At each end of a gantry's runway, flat inductive switches mark the end of travel, and this part holds them on the runway's outer wall. Its datum is a point on that wall, with x along the runway and y up. The wall has M5 threads at x = ±52, y = 19, and stays flat up to y = 39. One end needs two switches at x = ±35, the other only one at x = −35. Each switch is 30 mm high, 18 wide and 10 thick, senses at its upper end at y = 23, and has two M3 × 12 screws at y = 0, 5 mm either side of its centre; 6 mm of each screw stands out behind the switch. A steel flag passes 2.5 mm in front. There is no load beyond the leads' pull. Forty are needed a year, for an oily workshop.

One plate serves both ends if it has holes for two switches and one place may stay empty. It is 130 × 56 mm, which takes in the wall screws and both switches and stays below the wall's rounded top edge.

The thickness comes from the M3 screws. They reach 6 mm behind the switch, so 6.35 mm S235 plate takes their whole thread and keeps the tips off the wall. That allows tapped holes with no nuts behind the plate. The two M5 holes are 5.5 mm clearance and lie outside the switches, so the plate comes off with its switches in place. It is laser-cut with 4 mm corners, drilled, tapped and painted.

The part in FreeCAD (millimetres):

```python
"""X switch plate."""

import FreeCAD as App
import Part
from FreeCAD import Vector

T6 = 6.35
CLEAR = {3: 3.4, 4: 4.5, 5: 5.5, 6: 6.6, 8: 9, 10: 11, 12: 13.5, 16: 17.5}  # ISO 273 medium


def pair(a, x=0, y=0):
    return [(x - a, y), (x + a, y)]


SWITCH_SCREWS = [(-8, -5), (-8, 5)]
X_SWITCH_PLATE = (130, 56)
X_SWITCH_AT, X_SWITCH_UP, X_SWITCH_PLATE_SCREWS = 35, 8, pair(52, y=19)


def holes(shape, points, d):
    return shape.cut([Part.makeCylinder(d / 2, T6 + 2, Vector(x, y, -1)) for x, y in points])


def slab(size, t, radius):
    """A rectangular plate on the XY plane."""
    width, height = size
    box = Part.makeBox(width, height, t, Vector(-width / 2, -height / 2, 0))
    corners = [e for e in box.Edges if abs(e.CenterOfMass.z - t / 2) < 1e-6]
    return box.makeFillet(radius, corners)


def moved(points, x, y, turn=0):
    """A hole pattern turned, then set down at x, y."""
    place = App.Placement(Vector(x, y, 0), App.Rotation(Vector(0, 0, 1), turn))
    return [tuple(place.multVec(Vector(px, py, 0)))[:2] for px, py in points]


part = slab(X_SWITCH_PLATE, T6, 4)
part = holes(part, X_SWITCH_PLATE_SCREWS, CLEAR[5])
part = holes(part, [p for x in (-X_SWITCH_AT, X_SWITCH_AT) for p in moved(SWITCH_SCREWS, x, X_SWITCH_UP, 90)], 3)

result = part
Part.show(result)
```
